A spur gear with a 32 mm keyed bore sits on the end of a servomotor's shaft, and this part has to draw it up against a spacer and keep it there. The gear's face stands 1 mm proud of the shaft's end, its keyway reaches 19.3 mm from the axis, and its teeth begin at 32 mm radius. One M12 screw in the shaft's centre, with an 18 mm head, does the pulling at about 55 kN. The gears run in oil and reverse often; 400 a year.

A plain disc is enough, but it bridges a 32 mm hole under a 55 kN screw, and that settles thickness and steel.

At 44 mm across it bears on the gear outside both bore and keyway, and stays well inside the teeth. Screw head and gear press at mean radii of 7.9 and 18.8 mm, so the bending moment across a diameter is 55,000 × 10.9 / π = 190 N m. A 10 mm plate with a 13.5 mm hole has a section modulus of 508 mm³ there, which gives about 375 MPa. Mild steel would dish and let the gear loose. 42CrMo4 bar, as sold at about 30 HRC, carries it without further heat treatment.

The disc is turned from that bar and drilled in a jig. Its edges have 0.5 mm chamfers. The face stays flat, because the gear's 1 mm overhang already keeps it off the shaft.

The part in build123d (millimetres):

```python
"""Shaft end plate. Draws the motor's gear against its spacer"""

import math
from collections import namedtuple
from build123d import *

STOCK = 3  # left on castings for machining
LEAD_IN = 0.8
PITCH = {3: 0.5, 4: 0.7, 5: 0.8, 6: 1, 8: 1.25, 10: 1.5, 12: 1.75, 14: 1.5, 16: 2, 18: 1.5, 20: 2.5, 24: 3}
CLEARANCE = {3: 3.4, 4: 4.5, 5: 5.5, 6: 6.6, 8: 9, 10: 11, 12: 13.5, 16: 17.5, 24: 26}
WAYS = {"+X": (1, 0, 0), "-X": (-1, 0, 0), "+Y": (0, 1, 0), "-Y": (0, -1, 0), "+Z": (0, 0, 1), "-Z": (0, 0, -1)}
CENTRE = ((0, 0),)
CUT = Mode.SUBTRACT
ASIDE = Mode.PRIVATE


def on(way, x=0, y=0, z=0):
    """The plane through a point that looks along an axis."""
    return Plane((x, y, z), x_dir=(0, 1, 0) if "X" in way else (1, 0, 0), z_dir=WAYS[way])


def outline(points, r=0, at=Plane.XY):
    """A polygon; a corner is rounded by its third number, or else by r."""
    flat = [p[:2] for p in points]
    turning = sum(a[0] * b[1] - a[1] * b[0] for a, b in zip(flat, flat[1:] + flat[:1]))
    with BuildSketch(at) as sketch:
        Polygon(*(flat if turning > 0 else flat[::-1]), align=None)
        for p in points:
            if radius := p[2] if len(p) > 2 else r:
                fillet(sketch.vertices().sort_by_distance((*p[:2], 0))[0], radius)
    return sketch.sketch


def oblong(w, h, r=0, at=Plane.XY, spots=CENTRE):
    with BuildSketch(at) as sketch:
        with Locations(*spots):
            RectangleRounded(w, h, r) if r else Rectangle(w, h)
    return sketch.sketch


def discs(d, at=Plane.XY, spots=CENTRE):
    with BuildSketch(at) as sketch:
        with Locations(*spots):
            Circle(d / 2)
    return sketch.sketch


def arc_slot(r, start, sweep, width, at=Plane.XY):
    with BuildSketch(at) as sketch:
        with BuildLine(mode=ASIDE) as path:
            CenterArc((0, 0), r, start, sweep)
        SlotArc(path.edges()[0], width)
    return sketch.sketch


def turned(profile, at=Plane.XY, mode=Mode.ADD):
    """Revolves (radius, height) corners about the plane's normal."""
    side = Plane(at.origin, x_dir=at.x_dir, z_dir=-at.y_dir)
    return revolve(outline(profile, at=side), Axis(at.origin, at.z_dir), mode=mode)


def rod(d, z0, z1, at=Plane.XY, spots=CENTRE, mode=Mode.ADD, taper=0):
    return extrude(discs(d, at.offset(z0), spots), z1 - z0, taper=taper, mode=mode)


def stepped(outside, inside=(), edge=0.5):
    """The profile of a turned piece from its (diameter, from, to) steps, bottom to top, with every outer corner chamfered that has room for it."""
    inside = inside or [(0, outside[0][1], outside[-1][2])]
    points = [(d / 2, z) for d, *ends in outside for z in ends] + [(d / 2, z) for d, *ends in inside for z in ends][::-1]
    profile = []
    for a, b, c in zip(points[-1:] + points, points, points[1:] + points[:1]):
        u, v = Vector(*b) - Vector(*a), Vector(*c) - Vector(*b)
        if b[0] and u.cross(v).Z > 0 and min(u.length, v.length) > 3 * edge:
            profile += [tuple(Vector(*b) - u.normalized() * edge)[:2], tuple(Vector(*b) + v.normalized() * edge)[:2]]
        else:
            profile.append(b)
    return profile


Feature = namedtuple("Feature", "kind name at spots d depth more", defaults=[0])


def drilled(name, at, spots, d, depth):
    return Feature("drill", name, at, spots, d, depth)


def pilot_of(f):
    """Diameter and depth of the drill that goes before a tap or a reamer."""
    return (round(f.d - PITCH[f.d] + 0.01, 1), f.depth + 2 * PITCH[f.d]) if f.kind == "tap" else (round(f.d, 1) - 0.25, f.depth + 1.5)


def cutter(f):
    """What one feature takes away, about its own origin."""
    with BuildPart() as tool:
        if f.kind == "flat":
            extrude(oblong(*f.d, f.more), -f.depth)
        elif f.kind == "key":
            with BuildSketch():
                SlotOverall(*f.d)
            extrude(amount=-f.depth)
        elif f.kind in ("under", "track"):
            extrude(arc_slot(*f.more, f.d), -f.depth)
        elif f.kind == "slope":
            extrude(outline([(0, 0), (f.depth * math.tan(math.radians(f.more)), -f.depth), (f.depth, -f.depth), (f.depth, 0)], at=Plane.YZ), f.d / 2, both=True)
        elif f.kind == "groove":
            turned([((f.d + side * f.more) / 2, z) for side, z in ((-1, 0), (1, 0), (1, -f.depth), (-1, -f.depth))])
        elif f.kind == "spigot":
            turned([(f.d / 2 - LEAD_IN, 0), (f.more / 2, 0), (f.more / 2, -f.depth), (f.d / 2, -f.depth), (f.d / 2, -STOCK - 1 - LEAD_IN), (f.d / 2 - LEAD_IN, -STOCK - 1)])
        elif f.kind == "countersink":
            turned([(0, 0), (f.d / 2, 0), (0, -f.d / 2)])
        elif f.kind in ("face", "sink", "deep"):
            rod(f.d, -f.depth, 0)
        elif f.kind == "seat":
            turned([(0, 0), (f.d / 2 + LEAD_IN, 0), (f.d / 2, -LEAD_IN), (f.d / 2, -f.depth), (0, -f.depth)])
        else:
            d, deep = (f.d, f.depth) if f.kind == "drill" else pilot_of(f)
            step = [(d / 2, -f.depth), (d / 2, -deep)] * (f.kind != "drill")
            turned([(0, 0), (f.d / 2, 0), (f.d / 2, -f.depth), *step, (0, -deep - 0.3 * d)])
    return tool.part


def machine(features):
    add([f.at.location * Pos(*spot) * tool for f in features for tool in [cutter(f)] for spot in f.spots], mode=CUT, clean=False)


END_PLATE_T = 10
END_PLATE = stepped([(44, 0, END_PLATE_T)])
END_PLATE_CUTS = [drilled("screw", on("+Z", z=END_PLATE_T), CENTRE, CLEARANCE[12], END_PLATE_T)]
profile = END_PLATE
features = END_PLATE_CUTS

with BuildPart() as piece:
    turned(profile)
    machine(features)

result = piece.part
```
